Design the support for the outer drive bearing on the right side of a tracked chassis. Measure from the 55 mm drive shaft's axis, rearward and up. A cross member of 63.5 mm square tube with 8 mm corners has its front face at 187 mm and its underside at -19.5 mm. The bearing's flange, 224 mm long, takes two M16 bolts at ±92 mm, level with the axis, and two 10 mm dowels at (69, 21) and (-69, -21), fitted from the track side without showing on the other face. The bearing pushes rearward with 18.2 kN and upward with 9.2 kN, 25 mm outside the mounting face. From the fixed chain-side face to the track's edge is 21 mm. Nothing may hang lower than 120 mm below the axis. The product needs 200 a year.

The load stands off the plate's face, so sideways bending governs. In S355, 15.88 mm thick, 18.2 kN × 33 mm over 4,400 mm³ gives 137 MPa where the plate meets the tube. The upward load adds 59 MPa and direct compression 11: about 210 against 355. The track's edge stays 5 mm away.

A jaw fits the tube's front face and 55 mm of its underside, so the rearward push goes into steel and not only into weld. The nose reaches 116 mm forward, just past the flange, and the lower edge stays at 95 mm. A 66 mm hole clears the shaft.

The outline is laser-cut and the 17 mm bolt holes are drilled. The dowels take the shear, 20.4 kN over 157 mm² or 130 MPa. Their holes are reamed to 9.98 mm through the bearing at assembly, so the positions match. They are blind, 11 mm deep; with the drill's point, a 12.7 mm plate would be pierced.

The part in OpenSCAD (millimetres):

```openscad
// Right outer plate.

$fn = 192;

DRIVE_Z = 270;
LUG_H = 62;
BEAM_H = 50.8;
TUBE_R = 8;
CROSS = 63.5;
PLATE = 12.7;
THICK = 15.88;
FRONT_Y = 187;
BRACKET_R = 104;
BRACKET_TOP = 98;
BRACKET_BOTTOM = 95;
BRACKET_SLOPE = 30;
BRACKET_JAW = 25;
BRACKET_HOLE = 66;
OUTER_NOSE = 12;  // the nose's arc is centred so far forward of the shaft's axis
M16_CLEAR = 17;
WHEEL_D = 180;
FOOT_H = 35;
INNER_BOLTS = 144;  // UCFL208
OUTER_BOLTS = 184;  // UCFL211
DOWEL_D = 10;
DOWEL_DRILL = 11;
DOWEL_AT = [69, 21];
DOWEL_FIT = 0.02;
WHEEL_R = WHEEL_D / 2;
ROLLER_Z = LUG_H + WHEEL_R;
BEAM_BOTTOM = ROLLER_Z + FOOT_H + PLATE;
BEAM_TOP = BEAM_BOTTOM + BEAM_H;
eps = 0.01;

function arc(centre, r, from, to) =
    let (steps = ceil(abs(to - from) * $fn / 360))
    [for (i = [0:steps])
        let (a = from + (to - from) * i / steps)
        centre + r * [cos(a), sin(a)]];

// About the drive axis; its jaw takes the front cross member.
module bracket_outline(nose, bolts, clear) {
    under = BEAM_TOP - DRIVE_Z;
    over = BEAM_TOP + CROSS - DRIVE_Z;
    back = FRONT_Y + CROSS - TUBE_R;
    knee = INNER_BOLTS / 2;
    jaw_r = TUBE_R / 2;

    // The lower corners are rounded with the radius knee
    round_y = knee - BRACKET_BOTTOM;
    nose_end = 180 + asin(-round_y / (BRACKET_R - knee));
    heel = [-nose, 0] + (BRACKET_R - knee) * [cos(nose_end), sin(nose_end)];
    rise = atan2(under - BRACKET_JAW + BRACKET_BOTTOM, back - knee);

    difference() {
        polygon(concat(
            arc([-nose, 0], BRACKET_R, 180 - asin(BRACKET_TOP / BRACKET_R), nose_end),
            arc(heel, knee, nose_end, 270),
            arc([knee - knee * tan(rise / 2), round_y], knee, 270, 270 + rise),
            [[back, under - BRACKET_JAW], [back, under]],
            arc([FRONT_Y + jaw_r, under + jaw_r], jaw_r, 270, 180),
            [[FRONT_Y, over], [FRONT_Y - BRACKET_SLOPE, BRACKET_TOP]]
        ));
        circle(BRACKET_HOLE / 2);
        for (x = [-bolts / 2, bolts / 2])
            translate([x, 0])
                circle(clear / 2);
    }
}

DOWELS = [DOWEL_AT, -DOWEL_AT];

difference() {
    linear_extrude(THICK)
        bracket_outline(OUTER_NOSE, OUTER_BOLTS, M16_CLEAR);
    for (p = DOWELS)
        translate([p[0], p[1], THICK - DOWEL_DRILL])
            cylinder(r = (DOWEL_D - DOWEL_FIT) / 2, h = DOWEL_DRILL + eps);
}
```
